- Belly door of a survey drone. It carries a downward camera, which comes out with it.
- Datum: x forward from the wing root, z up from the pod's axis; door centre at x -140, y 0.
- Belly opening: 197.6 x 129.6, corner radius 12.8.
- Belly outside: superellipse, exponent 2.6; half width/depth 122/88 at x -250, 132/92 at x -100.
- Floor above: underside at z -62. M4 nuts at ±86, ±46 from the centre, threads from z -59 to -54.
- Camera plate: four rubber mounts at ±58, ±46, standing at z -62, with M4 studs 10 long.
- Window: bonded disc 82 x 2, with a 70 clear view, its lower face at z -85.
- The bay above needs cooling air from below.
- Load: 2.8 kg at 3 g, 82 N. Outdoors.
- 60 a year.

The outside is curved, while the inside needs posts at exact heights. Sintered PA12 gives both in one piece, and 60 a year wouldn't repay a mould.

The pan is 196 x 128 with 1.6 mm walls, so a 0.8 mm seam remains all round. Four 12 mm pillars reach the floor and carry the load straight into its nuts. The screw heads sit in 8 mm bores, out of the airstream, with 12 mm of pillar clamped above them. An M4 x 20 screw then passes through the whole nut.

Four more posts take heat-set M4 inserts for the rubber mounts. Pillars and posts share the lines y ±46, so one 2 mm rib on each side ties them together.

An 86 mm ring carries the window on a 6 mm wide bond around the 70 mm opening. Three slots of 56 x 5 ahead of it let in air.

The model, in CadQuery:

```python
"""Payload door. Flush in the belly. The camera stands on its posts and comes out with it"""

import cadquery as cq
from math import cos, hypot, pi, radians, sin, sqrt, tan

SIDES = (1, -1)  # left, right
MOULD_DRAFT = 1.3
CLEAR = {2: 2.2, 3: 3.4, 4: 4.5, 5: 5.5}  # clearance holes
POD_NOSE = 915
POD_PITCH = 40
TUB_FULLNESS = 2.6  # 2 would be an ellipse
POD_ROWS = (  # station, half width, depth below the axis, height above it
    (-680, 51, 52, 48), (-600, 66, 63, 68), (-500, 85, 73, 89), (-380, 106, 82, 110), (-250, 122, 88, 128), (-100, 132, 92, 145), (60, 139, 94, 158),
    (250, 143, 94, 163), (450, 140, 90, 155), (600, 127, 81, 136), (720, 105, 68, 108), (820, 73, 50, 73), (880, 43, 31, 42), (POD_NOSE, 0, 0, 0))
FLOOR_Z = -62
PORT_X = -140
PORT_D = 70
WINDOW_Z = -85
PAYLOAD_HOLES = (116, 92)
DOOR, DOOR_CORNER, DOOR_WALL, DOOR_RIM_Z = (196, 128), 12, 1.6, -76  # in the belly
DOOR_SCREWS, DOOR_GRIP = (172, PAYLOAD_HOLES[1]), 12
BUFFER = 10  # rubber mounts 10 x 10, M4 studs


def about(middle, size):
    return middle - size / 2, middle + size / 2


def corners(size, x=0, y=0):
    return [(x + a * size[0] / 2, y + b * size[1] / 2) for a in SIDES for b in SIDES]


def blend(rows, station, scale=float):
    """The row at any station, on smooth curves that pass through the given rows and never overshoot them."""
    marks = [scale(row[0]) for row in rows]
    k = min(max(sum(mark <= scale(station) for mark in marks) - 1, 0), len(rows) - 2)
    step = marks[k + 1] - marks[k]
    t = (scale(station) - marks[k]) / step

    def slope(i, column):
        spans = min(max(i - 1, 0), len(rows) - 2), min(i, len(rows) - 2)
        p, q = ((rows[j + 1][column] - rows[j][column]) / (marks[j + 1] - marks[j]) for j in spans)
        return 2 * p * q / (p + q) if p * q > 0 else 0

    return [(1 + 2 * t) * (1 - t) ** 2 * rows[k][c] + t * (1 - t) ** 2 * step * slope(k, c)
            + t * t * (3 - 2 * t) * rows[k + 1][c] + t * t * (t - 1) * step * slope(k + 1, c) for c in range(1, len(rows[0]))]


def toward(tip):
    """A scale of stations that closes in on a round tip."""
    return lambda x: -sqrt(max(tip - x, 0))


def stations(first, last, tip, pitch, nose=150):
    """Stations a pitch apart, and closer toward the tip."""
    a, b = (sqrt((tip - x) * (tip - x + 2 * nose)) for x in (first, last))
    count = max(round((a - b) / pitch), 4)
    return [tip + nose - hypot(nose, a + (b - a) * k / count) for k in range(count + 1)]


def tub_arch(x):
    wide, deep, _ = blend(POD_ROWS, x, toward(POD_NOSE))
    return wide, deep


def arch_point(x, turn):
    wide, deep = tub_arch(x)
    radius = (abs(cos(turn)) ** TUB_FULLNESS + abs(sin(turn)) ** TUB_FULLNESS) ** (-1 / TUB_FULLNESS)
    rise = deep * radius * sin(turn)
    return cq.Vector(x, (wide - rise * tan(radians(MOULD_DRAFT))) * radius * cos(turn), rise)


def arch_normal(x, turn):
    around = arch_point(x, turn + 0.001) - arch_point(x, turn - 0.001)
    return around.cross(arch_point(x + 0.02, turn) - arch_point(x - 0.02, turn)).normalized()


def skin_point(x, turn, inset=0):
    """A point of the section at x that lies inset under the outer face."""
    if not inset:
        return arch_point(x, turn)
    normal = arch_normal(x, turn)
    across = cq.Vector(0, normal.y, normal.z)
    return arch_point(x, turn) - across * (inset / across.dot(across))


def arch_line(x, inset=0, below=0, count=20):
    points = [skin_point(x, pi * k / count, inset) for k in range(count + 1)]
    ways = [(skin_point(x, t + 0.001, inset) - skin_point(x, t - 0.001, inset)) * (pi / count / 0.002) for t in (0, pi)]
    for k, way in zip((0, -1), ways):
        points[k] = points[k] - way * ((points[k].z + below) / way.z)
    return cq.Edge.makeSpline(points, tangents=ways, parameters=list(range(count + 1)), scale=False)


def half_body(first, last, inset=0, below=0):
    """Lofted lower half of the pod between two stations. A room reaches past the parting, so that it cuts clean."""
    lines = [arch_line(x, inset, below) for x in stations(first, last, POD_NOSE, POD_PITCH)]
    wires = [cq.Wire.assembleEdges([line, cq.Edge.makeLine(line.endPoint(), line.startPoint())]) for line in lines]
    return cq.Workplane(obj=cq.Solid.makeLoft(wires)).rotate((0, 0, 0), (1, 0, 0), 180)


def door_outline(size, grow=0):
    return cq.Sketch().rect(size[0] + 2 * grow, size[1] + 2 * grow).vertices().fillet(DOOR_CORNER + grow)


def door_pan(x, size):
    """A door's wall and rim, before its outside is cut to the belly."""
    hollow = (
        cq.Workplane("XY", origin=(x, 0, 0))
        .placeSketch(door_outline(size, -DOOR_WALL))
        .extrude(-100)
        .intersect(half_body(*about(x, size[0] + 20), DOOR_WALL, 0.3))
    )
    return (
        cq.Workplane("XY", origin=(x, 0, DOOR_RIM_Z))
        .placeSketch(door_outline(size))
        .extrude(-30)
        .cut(hollow)
    )


ends, pillars, posts = about(PORT_X, DOOR[0] + 20), corners(DOOR_SCREWS, PORT_X), corners(PAYLOAD_HOLES, PORT_X)
floor = cq.Workplane("XY", origin=(0, 0, FLOOR_Z))

bosses = floor.pushPoints(pillars + posts).circle(6).extrude(-40)
ribs = (
    floor.pushPoints([(PORT_X, side * DOOR_SCREWS[1] / 2) for side in SIDES])
    .rect(DOOR_SCREWS[0], 2)
    .extrude(-40)
)
window_seat = cq.Workplane("XY", origin=(PORT_X, 0, WINDOW_Z)).circle((PORT_D + 16) / 2).extrude(-100 - WINDOW_Z)

port = cq.Workplane("XY", origin=(PORT_X, 0, 0)).circle(PORT_D / 2).extrude(-100)
vents = (  # air for the centre bay
    cq.Workplane("XY")
    .pushPoints([(PORT_X + 70 + step, 0) for step in (-14, 0, 14)])
    .slot2D(56, 5, 90)
    .extrude(-100)
)
stud_holes = floor.pushPoints(posts).circle(5 / 2).extrude(-BUFFER - 2)

door = (
    door_pan(PORT_X, DOOR)
    .union(bosses)
    .union(ribs)
    .union(window_seat)
    .intersect(half_body(*ends))
    .cut(port)
    .cut(vents)
    .cut(stud_holes)
    .copyWorkplane(cq.Workplane(cq.Plane((0, 0, -100), (1, 0, 0), (0, 0, -1))))
    .pushPoints(pillars)
    .cboreHole(CLEAR[4], 8, 100 + FLOOR_Z - DOOR_GRIP, 50)
)

result = door
```
